Housing round the upright motor on a robot's turret. Datum: the turret's vertical axis at deck height; x to the rear, z up.

- Deck outline: (18, -40), (70, -92), (252, -92), (320, -24), (320, 112), (254, 245), (50, 245), (18, 213); corners rounded 22, but 30 at (320, 112) and (254, 245). The deck's opening lies 21 inside this outline. M6 threads at (32, 10), (32, 176), (105, 231), (200, 231), (306, 45), (160, -78), (222, -78).
- Motor, centred at (132, 48): 130 square, turned 20°, up to z = 45, then 112 round up to z = 90 and 78 round up to z = 125.
- Lid: same outline, joint at z = 140; M6 screws at (27, -35), (74, -83), (248, -83), (311, -19), (311, 109), (248, 236), (150, 236), (54, 236), (27, 208), (27, 80).
- Circuit board 76 × 92, upright at y = -104, centred at x = 177, z = 71; M3 at ±33, ±41. Its cables go to the motor's side.
- Board's cover: joint at y = -141; M5 at x = 127 and 227, z = 16, 71 and 126.
- Gaskets 1 mm thick when closed; IP67; 200 a year.

One casting has to close the motor room and a separate bay for the board. Sand-cast A356 gives both without welds, and 200 a year would not pay for a die.

The motor room's walls are 7 mm, as they carry only covers. The foot is 10 mm thick and turned inward, so its seven screws sit inside the sealed room and the outside stays flush with the deck. Ten bosses, 17 mm across, run up the walls to take the lid's M6 threads. The one at (248, 236) stands 3 mm out of the rounded corner, so there the outside is not flush.

The bay stands out on the -y side. Its 82 × 98 opening lets the 76 × 92 board in with 3 mm all round. The board screws to four pads that stand 4 mm off the bay's floor, and a 54 × 88 window behind it passes the cables into the motor room.

The deck joint, lid joint and bay rim are milled for their gaskets.

CAD program (FreeCAD, mm):

```python
"""Motor box. The origin is on the turret's vertical axis, 480 below the deck: the brief's z = 0 is z = 480 here."""

import math
import FreeCAD as App
import Part
from FreeCAD import Vector


def plan(z):
    """Seen from above: (x, y)."""
    return App.Placement(Vector(0, 0, z), App.Rotation())


def side(y):
    """Seen from -y, the side of the board's bay: (x, z)."""
    return App.Placement(Vector(0, y, 0), App.Rotation(Vector(1, 0, 0), 90))


def fourfold(u, v):
    return [(u, v), (-u, v), (-u, -v), (u, -v)]


def grid(us, vs):
    return [(u, v) for v in vs for u in us]


def box(u0, u1, v0, v1, r):
    """The corners (u, v, radius) of a rectangle."""
    return [(u0, v0, r), (u1, v0, r), (u1, v1, r), (u0, v1, r)]


def inset(corners, by, least=3):
    """Anticlockwise corners moved inward."""
    moved = []
    for a, b, c in zip(corners[-1:] + corners[:-1], corners, corners[1:] + corners[:1]):
        p = Vector(*b[:2])
        u, v = (p - Vector(*a[:2])).normalize(), (Vector(*c[:2]) - p).normalize()
        p = p + Vector(-u.y - v.y, u.x + v.x, 0) * (by / (1 + u.dot(v)))
        moved.append((p.x, p.y, max(b[2] - by, least)))
    return moved


PITCH = {3: 0.5, 4: 0.7, 5: 0.8, 6: 1, 8: 1.25, 10: 1.5, 12: 1.75, 16: 2, 20: 2.5}  # ISO 261, coarse
CLEARANCE = {3: 3.4, 4: 4.5, 5: 5.5, 6: 6.6, 8: 9, 10: 11, 12: 13.5, 16: 17.5, 20: 22}  # ISO 273, medium
COUNTERBORE = {3: 6.5, 4: 8, 5: 10, 6: 11, 8: 15, 10: 18, 12: 20, 16: 26}
GASKET, SPOT_FACE = 1, 1.5

DECK_TOP = 480
MOTOR_BOX = [(18, -40, 22), (70, -92, 22), (252, -92, 22), (320, -24, 22), (320, 112, 30), (254, 245, 30), (50, 245, 22), (18, 213, 22)]
DECK_OPENING = inset(MOTOR_BOX, 21, 26)
COVER_FLANGE = 8
COVER_GRIP = COVER_FLANGE + GASKET - SPOT_FACE
BOX_TOP, BOX_WALL, BOX_FOOT, BOX_BOSS_R = 620, 7, 10, 8.5
BOX_BOLTS = [(32, 10), (32, 176), (105, 231), (200, 231), (306, 45), (160, -78), (222, -78)]
LID_BOLTS = [(27, -35), (74, -83), (248, -83), (311, -19), (311, 109), (248, 236), (150, 236), (54, 236), (27, 208), (27, 80)]
BATTERY_BOX_X = (112, 242)
BATTERY_BOX = box(*BATTERY_BOX_X, -138, -70, 8)
BATTERY_PLATE_Y, BATTERY_PLATE_T = -141, 2
BATTERY_PLATE = box(118, 236, 486, 616, 6)
BATTERY_WINDOW = box(136, 218, 502, 600, 8)
BATTERY_BOLTS = grid((127, 227), (496, 551, 606))
BOARD_T = 1.6
BOARD_X, BOARD_Y, BOARD_Z = 177, -104, 551
BOARD_WINDOW = box(BOARD_X - 27, BOARD_X + 27, BOARD_Z - 44, BOARD_Z + 44, 6)
BOARD_BOLTS = [(BOARD_X + u, BOARD_Z + v) for u, v in fourfold(33, 41)]


def outline(corners):
    """A face through corners (u, v, radius)."""
    arcs = []
    for a, b, c in zip(corners[-1:] + corners[:-1], corners, corners[1:] + corners[:1]):
        p, r = Vector(*b[:2]), b[2]
        u, v = (Vector(*a[:2]) - p).normalize(), (Vector(*c[:2]) - p).normalize()
        half = math.acos(u.dot(v)) / 2
        arcs.append([p + u * (r / math.tan(half)), p + (u + v).normalize() * (r / math.sin(half) - r), p + v * (r / math.tan(half))])
    edges = []
    for arc, following in zip(arcs, arcs[1:] + arcs[:1]):
        edges.append(Part.Arc(*arc).toShape())
        edges.append(Part.LineSegment(arc[-1], following[0]).toShape())
    return Part.Face(Part.Wire(edges))


def slab(plane, corners, length):
    """An outline extruded along the plane's normal."""
    return outline(corners).extrude(Vector(0, 0, length)).transformed(plane.toMatrix())


def bosses(plane, spots, r, length):
    """Cylinders that stand on a plane."""
    return [Part.makeCylinder(r, length, Vector(u, v, 0)).transformed(plane.toMatrix()) for u, v in spots]


def holes(plane, spots, d, depth):
    """Holes that go down from a plane."""
    return [Part.makeCylinder(d / 2, depth, Vector(u, v, -depth)).transformed(plane.toMatrix()) for u, v in spots]


def tapped(plane, spots, d, grip, length):
    """Threaded holes for screws, with the tap drill two pitches deeper."""
    depth = math.ceil(length - grip + 2 * PITCH[d])
    core = round(d - PITCH[d] + 0.01, 1)
    return holes(plane, spots, d, depth) + holes(plane, spots, core, depth + 2 * PITCH[d])


foot = DECK_TOP + GASKET

battery_box = slab(plan(foot), BATTERY_BOX, BOX_TOP - foot - 2)
top_edges = [e for e in battery_box.Edges if e.CenterOfMass.z > BOX_TOP - 2 - 0.01]
battery_box = battery_box.makeFillet(2, top_edges)

housing = slab(plan(foot), MOTOR_BOX, BOX_TOP - foot)
housing = housing.fuse(battery_box)
# The raised rim that the battery plate is screwed to
housing = housing.fuse(slab(side(BATTERY_PLATE_Y + 14), BATTERY_PLATE, 14)).removeSplitter()
housing = housing.cut(slab(plan(foot + BOX_FOOT), inset(MOTOR_BOX, BOX_WALL), BOX_TOP - foot))
housing = housing.cut(slab(plan(foot), DECK_OPENING, BOX_FOOT))
housing = housing.fuse(bosses(plan(foot + 5), LID_BOLTS, BOX_BOSS_R, BOX_TOP - foot - 5)).removeSplitter()

window_depth = BOARD_Y - BATTERY_PLATE_Y + 4
housing = housing.cut(slab(side(BATTERY_PLATE_Y + window_depth), BATTERY_WINDOW, window_depth))
housing = housing.cut(slab(side(BOARD_Y + 22), BOARD_WINDOW, 25))
housing = housing.fuse(bosses(side(BOARD_Y - -6), BOARD_BOLTS, 4.5, 6)).removeSplitter()

# The clearance holes of screws, and their spot faces
MOTOR_BOX_HOLES = [
    *holes(plan(foot + BOX_FOOT), BOX_BOLTS, CLEARANCE[6], BOX_FOOT + GASKET),
    *holes(plan(foot + BOX_FOOT), BOX_BOLTS, COUNTERBORE[6], SPOT_FACE),
    *tapped(plan(BOX_TOP), LID_BOLTS, 6, COVER_GRIP, 20),
    *tapped(side(BATTERY_PLATE_Y), BATTERY_BOLTS, 5, GASKET + BATTERY_PLATE_T, 12),
    *tapped(side(BOARD_Y), BOARD_BOLTS, 3, BOARD_T, 8),
]
housing = housing.cut(MOTOR_BOX_HOLES)

result = housing.removeSplitter()
Part.show(result)
```
